When a robot's upper arm has been screwed to its shoulder joint and the wires are drawn through, the round opening that gave access must be closed against dust and fingers, and opened again for service. The opening is 99 mm across in a flat rim of 109 mm outside diameter, with two M3 threads level with the rim, 48 mm to each side of the centre, in 8 mm bosses that stand inside the opening; wires bend just below. It carries no load but knocks, is seen by everyone who works beside the arm, and is needed 150 times a year.

A cover without load, with a shaped underside and 150 pieces a year, does not repay a mould, so I have it sintered in PA12 and painted.

It is a 5 mm disc of 106 mm, which leaves an even 1.5 mm step to the rim's edge, with a 2 mm radius round the top for the hands beside it. A ring under it, 97.4 mm outside and 2 mm deep, drops into the opening with 0.8 mm of room all round, which is enough to find the lid's place. The screws, in 3.4 mm holes, then centre it to within 0.2 mm. The ring is interrupted at the two bosses. Inside it, a 2 mm recess of 85 mm gives the wires more room and saves powder.

The screw heads sit on 2.5 mm of material, in pockets that run out through the lid's side, so they hold no dirt. An M3 cap head then stands half a millimetre above the surface.

The model, in CadQuery:

```python
"""Shoulder hub lid."""

import cadquery as cq

CLEARANCE = {2.5: 2.9, 3: 3.4, 4: 4.5, 5: 5.5, 6: 6.6, 8: 9.0, 10: 11.0}
CAP_POCKET = 6.2
HUB_WALL = 8
HUB_BOSS = 8
HUB_EDGE = 3
LID_T = 5
LID_SEAT = 2.5

radius = 57
hub_r = radius + 0.5
lid_screw_r = hub_r - HUB_WALL - 1.5
lid_spots = [(0, -lid_screw_r), (0, lid_screw_r)]

r, room = hub_r - HUB_EDGE - 1.5, hub_r - HUB_WALL

rim = (
    cq.Workplane("XY")
    .circle(room - 0.8)
    .circle(room - 2.8)
    .extrude(-2)
    .cut(cq.Workplane("XY").pushPoints(lid_spots).circle((HUB_BOSS + 3) / 2).extrude(-2))
)
screw_holes = cq.Workplane("XY").pushPoints(lid_spots).circle(CLEARANCE[3] / 2).extrude(LID_T)
cap_pockets = (
    cq.Workplane("XY", origin=(0, 0, LID_SEAT))
    .pushPoints([(0, -lid_screw_r - 4), (0, lid_screw_r + 4)])
    .slot2D(8 + CAP_POCKET, CAP_POCKET, 90)
    .extrude(LID_T)
)

lid = (
    cq.Workplane("XY")
    .circle(r)
    .extrude(LID_T)
    .faces(">Z")
    .edges()
    .fillet(2)
    .cut(cq.Workplane("XY").circle(room - 7).extrude(2))
    .union(rim)
    .cut(screw_holes)
    .cut(cap_pockets)
)

result = lid
```
